This plate carries the two mains and signal sockets of a 400 V medical machine, and is the point where its frame is earthed. It closes a window 126 mm wide and 90 mm high in a 50 mm steel leg. From the window's centre, the leg has M6 threads at 83 mm to each side: at 55 mm below and above on one side, and at 55 mm below and 25 mm above on the other. The socket housings sit 45 mm to each side of the centre. Each needs an opening of 36 × 86 mm and four M4 screws at 32 × 103 mm, through a 5 mm flange. Three earth leads with M6 ring terminals end here, on the inner face; they are screwed on before the plate goes onto the leg. A cover outside, 28 mm clear of the leg, has an opening of 160 × 136 mm, which the plate must fill as seen square on. People tug at the plugs. 12 a year.

Two sockets and three earth screws have to share one small plate, and the screws must hold without nuts, because nobody can reach behind it.

I use 6 mm S355, laser-cut. That gives the M4 × 10 screws 5 mm of thread behind the housing's flange, and the M6 earth screws a full diameter. The outline is 194 × 140 mm, so it covers the opening in the outer cover on every side and reaches the leg's threads.

The two openings leave a land 54 mm wide between them. The three earth threads stand there, 15 mm apart and 33 mm above the centre, so each lead has a screw of its own. Steel carries the earth straight into the leg; the paint is masked round the earth screws, and must be kept off where plate and leg meet.

Four 6.6 mm holes take the M6 fixing screws.

The part in build123d (millimetres):

```python
"""Connector plate."""

import math
from functools import cache
from build123d import *

AXIS_Z = 1115
CONNECTOR_U, CONNECTOR_Z, CONNECTOR_CUT, CONNECTOR_SCREWS = (790, 880), 175, (36, 86), (32, 103)  # heavy-duty connector, size 16
EARTH_U, EARTH_Z = (820, 835, 850), 208


def polar(r, angle):
    return r * math.cos(math.radians(angle)), r * math.sin(math.radians(angle))


def grid(middle, dx, dy, angle=0):
    """Four spots, dx by dy apart, turned by angle."""
    c, s = polar(1, angle)
    return [(middle[0] + c * x - s * y, middle[1] + s * x + c * y) for x in (-dx / 2, dx / 2) for y in (-dy / 2, dy / 2)]


PITCH = {3: 0.5, 4: 0.7, 5: 0.8, 6: 1, 8: 1.25, 10: 1.5, 12: 1.75, 16: 2, 20: 2.5}
CLEAR = {3: 3.4, 4: 4.5, 5: 5.5, 6: 6.6, 8: 9, 10: 11, 12: 13.5, 16: 17.5, 20: 22}
DRILL_POINT = math.tan(math.radians(31))
UP = (0, 0, 1)


def facing(spots, z, way):
    """Places on the spots (at height z, if they have none), looking along way."""
    return [Location(Plane((*p, z)[:3], z_dir=way)) for p in spots]


@cache
def bit(*steps, point=False):
    """The room that a stepped hole takes below z = 0: (diameter, depth) pairs."""
    outline = [(0, 0, 0), *[(d / 2, 0, -z) for d, z in steps]]
    d, z = steps[-1]
    outline.append((0, 0, -z - point * d / 2 * DRILL_POINT))
    return Solid.revolve(Face(Wire.make_polygon(outline)), 360, Axis.Z)


def sink(tool, spots, z, way):
    with Locations(*facing(spots, z, way)):
        add(tool, mode=Mode.SUBTRACT)


def drill(spots, z, d, depth=None, way=UP, blind=False):
    """Plain holes from the face at z; without a depth, down to z = 0."""
    sink(bit((d, 0), (d, depth or z), point=blind), spots, z, way)


def tap(spots, z, d, depth=None, way=UP):
    """Tapped holes, blind with their core hole; without a depth, through to z = 0."""
    if depth:
        core, end = round(d - PITCH[d] + 0.01, 1), depth + math.ceil(2 * PITCH[d])
        sink(bit((d, 0), (d, depth), (core, depth), (core, end), point=True), spots, z, way)
    else:
        drill(spots, z, d)


def span(x0, x1, y0, y1, radius=0, mode=Mode.ADD):
    """A rectangle between its edges."""
    with Locations(((x0 + x1) / 2, (y0 + y1) / 2)):
        if radius:
            RectangleRounded(abs(x1 - x0), abs(y1 - y0), radius, mode=mode)
        else:
            Rectangle(abs(x1 - x0), abs(y1 - y0), mode=mode)


CONNECTOR_SPOTS = [(u, CONNECTOR_Z - AXIS_Z) for u in CONNECTOR_U]
CONNECTOR_PLATE_T, CONNECTOR_PLATE_SCREWS = 6, [(752, 120), (752, 230), (918, 120), (918, 200)]


@cache
def make_connector_plate():
    """Drawn as seen from outside, with the outer face uppermost and +y up; the window's centre lies at (835, -940)."""
    with BuildPart() as plate:
        with BuildSketch():
            span(CONNECTOR_U[0] - 52, CONNECTOR_U[1] + 52, CONNECTOR_Z - AXIS_Z - 70, CONNECTOR_Z - AXIS_Z + 70, 6)
            with Locations(*CONNECTOR_SPOTS):
                RectangleRounded(*CONNECTOR_CUT, 6, mode=Mode.SUBTRACT)
        extrude(amount=CONNECTOR_PLATE_T)
        tap([p for spot in CONNECTOR_SPOTS for p in grid(spot, *CONNECTOR_SCREWS)], CONNECTOR_PLATE_T, 4)
        tap([(u, EARTH_Z - AXIS_Z) for u in EARTH_U], CONNECTOR_PLATE_T, 6)  # the paint is masked round the earth screws
        drill([(u, z - AXIS_Z) for u, z in CONNECTOR_PLATE_SCREWS], CONNECTOR_PLATE_T, CLEAR[6])
    return plate.part


result = make_connector_plate()
```
